Under the lid of a cleaning robot is a shallow well where people spill water while filling the tank. A flat panel closes an opening in the well's floor, above the battery and wiring. We need the seal under that panel; 1,500 a year.

From the opening's centre: the panel is 442 × 181 with 12 mm corners. A kerb, 3 mm wide, runs round the 400 × 165 opening and ends 2 mm below the panel. The panel is 2.66 mm aluminium sheet. It rests on four round bosses, 9 mm across, at 210 to each side and 54.5 to front and rear, with a screw into each. A dust box comes up through the panel, 220 × 124 with 16 mm corners, centred 15.5 toward the front. The panel's hole clears it by 1.5 mm all round, and that gap must be sealed too. The panel is removed for battery service.

There are two leaks to stop, over the kerb and round the dust box, and one flat sheet can close both. I choose closed-cell foam, since open cells would soak up the spill. It is cut on a steel-rule die.

At 3 mm thick it is squeezed to 2 mm on the kerb near the bosses. The bosses set that squeeze, so overtightening can't crush it.

Midway along the kerb's long sides, a flat panel doesn't hold that squeeze. Soft closed-cell foam pushes back with about 0.02 to 0.05 N/mm², which is 24 to 60 N along each long side. Between screws 420 mm apart, even the lower load would bow the flat sheet by over 2 mm, so it lifts until little of the 1 mm squeeze is left, and water can reach the battery. So I ask the panel's designer to fold its front and rear edges up, 20 mm high, between the corners and within the same outline. Each edge is then an angle with a second moment of area of at least 2,100 mm⁴, and the full 60 N bows it by 5 × 60 × 420³ / (384 × 70,000 × 2,100), or 0.4 mm. The sheet between edge and screws gives about 0.2 mm more. But the foam eases as the panel lifts, so the edge settles at about 0.4 mm, and over half the squeeze is left midway. Bent to an inside radius of the sheet's thickness, the folds take up only the outer 5 mm or so, beyond the kerb. The kerb keeps flat sheet above it, and the gasket needs no other shape. The outline follows the panel, which makes it easy to place when it is glued on, and it then lifts off with the panel.

The inner window is 0.8 mm smaller than the dust box on every side, so the foam's edge hugs the box and bridges the 1.5 mm gap. Four 10 mm holes let the 9 mm bosses through to the panel. They leave about 2 mm of foam between hole and kerb, and the sealing line on the kerb runs unbroken.

The model, in FreeCAD:

```python
"""Panel gasket. Is squeezed on the kerb, and hugs the dust box.

The front is toward -y, and the opening's centre lies at y = -0.5; z = 0 is the underside.
"""

import FreeCAD as App
import Part
from FreeCAD import Vector

SIDES = (1, -1)  # left, right
PANEL_GASKET = 3
PANEL, PANEL_R, PANEL_SCREWS = ((-221, 221), (-91, 90)), 12, [(s * 210, y) for s in SIDES for y in (-55, 54)]
BOX = (220, 124)
BOX_R = 16
BOX_Y = -16


def panel(size, r, length, centre=(0, 0), grow=0):
    """A rectangular plate with round corners."""
    w, h = size[0] + 2 * grow, size[1] + 2 * grow
    plate = Part.makeBox(w, h, length, Vector(centre[0] - w / 2, centre[1] - h / 2, 0))
    corners = [e for e in plate.Edges if abs(e.Vertexes[0].Z - e.Vertexes[-1].Z) > length / 2]
    return plate.makeFillet(r + grow, corners)


def span(u, v, r, length):
    """A panel from u[0] to u[1] and from v[0] to v[1]."""
    return panel((u[1] - u[0], v[1] - v[0]), r, length, (sum(u) / 2, sum(v) / 2))


GASKET_HUG, GASKET_HOLE = 0.8, 10

part = span(*PANEL, PANEL_R, PANEL_GASKET)
part = part.cut(panel(BOX, BOX_R, PANEL_GASKET, (0, BOX_Y), -GASKET_HUG))
for x, y in PANEL_SCREWS:
    part = part.cut(Part.makeCylinder(GASKET_HOLE / 2, PANEL_GASKET, Vector(x, y, 0)))

result = part
Part.show(result)
```
